The upper half of a sandwich that grips a servo and two wrist lugs in a robot's claw. Datum: the wrist axis, which crosses the middle of the servo; x ahead, y to the side.

- Servo body 23 × 12.2 mm. Its ears are 32 mm long and 2.5 mm thick, and set the gap between the two halves. A ribbon lead 3.6 mm wide leaves the front end, above this piece.
- Lugs: 12 mm long, standing up through this piece, with outer faces at y = ±9.7. Each has a bar, 28 mm long and 2.5 mm high, that lies in the gap beside the ears and is clamped there.
- Wrist screws: M3, along the wrist axis, in the middle of the 2.5 mm gap.
- The lower half has M3 threads at (±16, ±8.7).
- Forearms pass at y = ±12.8. A link comes down along the right side, behind the lugs, when the forearm rises.
- Moment at the lugs: 0.015 N m when carrying, and up to about 0.16 N m when a stalled servo presses the claw's tips down.
- 2,000 a year.

A 3 mm wrist screw has to lie in a 2.5 mm gap. So each half needs a shallow groove, and the laser that cuts this 3 mm acrylic plate also engraves it: 2 mm wide and 0.3 mm deep, right across at x = 0.

The plate is 38.5 × 25.5 mm, just inside the forearms. Behind the lugs each side tapers by 1 mm towards the rear, so that the descending link is led past the edge and can't land on it.

One opening serves servo and lugs: 23.3 × 12.5 mm for the body, widened to 19.55 mm over a length of 12.2 mm. About 3 mm of wall remains outside each lug. A notch at the front, 4.6 mm wide, lets the lead through.

Four 3.2 mm holes pass the clamping screws, outside the ears. The corners have a 3 mm radius.

CAD program (CadQuery, mm):

```python
"""Claw collar, drawn upside down from its top face: the groove, at z = 3, faces the lower half. The wrist axis lies at z = 4.25."""

import cadquery as cq

SHEET = 3
PLAY = 0.2  # in all, between the lugs and their opening
END_PLAY = 0.15  # of a plate that turns; set by backing its screw off, so the sheet's scatter doesn't change it
FREE = END_PLAY / 2  # on each face
LAYER = SHEET + FREE
CLEAR_D = 3.2  # an M3 screw passes through it
SERVO_L, SERVO_W = 23, 12.2  # the SG90's catalogue body
WINDOW_L, WINDOW_W = SERVO_L + 0.3, SERVO_W + 0.3
NOTCH_L, NOTCH_W = 1.6, 4.6  # lets the lead through a collar
DRIVEN_Z = 9.4  # from an outer face of the turret in to the arm plate that the servo there drives
SIDE_Y = 26.9  # outer faces of the turret that carries the arm, from its middle
BEAM_GAP = 0.3  # on each side of the upper arm's left plate; the sheet's scatter closes it by 0.15 at most
FORK_GAP = 0.1  # on each side of the rod that moves the forearm, between the two plates that hold it
DRIVEN_Y = SIDE_Y - DRIVEN_Z
CRANK_Y = DRIVEN_Y - SHEET
ROD_Y = CRANK_Y - FORK_GAP - SHEET
STAY_Y = ROD_Y - FORK_GAP - SHEET
LEFT_BEAM_Y = STAY_Y - BEAM_GAP - SHEET
RIGHT_BEAM_Y = -DRIVEN_Y
WEB_W = LEFT_BEAM_Y - RIGHT_BEAM_Y - SHEET
CLAW_W, CLAW_L, CLAW_R = WEB_W + 2 * SHEET, 38.5, 3
CLAW_TAPER = 1  # on each side of collar and claw plate, behind the lugs; leads the upper link past their edges as the forearm rises
CLAW_SCREWS = (32, 17.4)
RELIEF_W, RELIEF_DEPTH = 2, 0.3  # engraved for the wrist screws, which are thicker than the servo's ears
LUG_Y = WEB_W / 2 - LAYER  # inner faces; a spacer fills the gap from the tall lug to its link
LUG_L = 12


def claw_window(plate):
    """The servo's window, widened on both sides for the wrist lugs."""
    return (
        plate.pushPoints([(0, 0)])
        .rect(WINDOW_L, WINDOW_W)
        .cutThruAll()
        .pushPoints([(0, 0)])
        .rect(LUG_L + PLAY, 2 * (LUG_Y + SHEET) + PLAY)
        .cutThruAll()
    )


CLAW_TAIL = [(-CLAW_L / 2, CLAW_W / 2 - CLAW_TAPER), (-LUG_L / 2, CLAW_W / 2)]

half = [*CLAW_TAIL, (CLAW_L / 2, CLAW_W / 2)]
plate = (
    cq.Workplane("XY")
    .polyline([(x, -y) for x, y in half] + half[::-1])
    .close()
    .extrude(SHEET)
    .edges("|Z and (<X or >X)")
    .fillet(CLAW_R)
    .faces(">Z")
    .workplane(origin=(0, 0, 0))
)
plate = (
    claw_window(plate)
    .pushPoints([(WINDOW_L / 2, 0)])
    .rect(2 * NOTCH_L, NOTCH_W)
    .cutThruAll()
    .rarray(*CLAW_SCREWS, 2, 2)
    .hole(CLEAR_D)
    .pushPoints([(0, 0)])
    .rect(RELIEF_W, CLAW_W)
    .cutBlind(-RELIEF_DEPTH)
)

result = plate
```
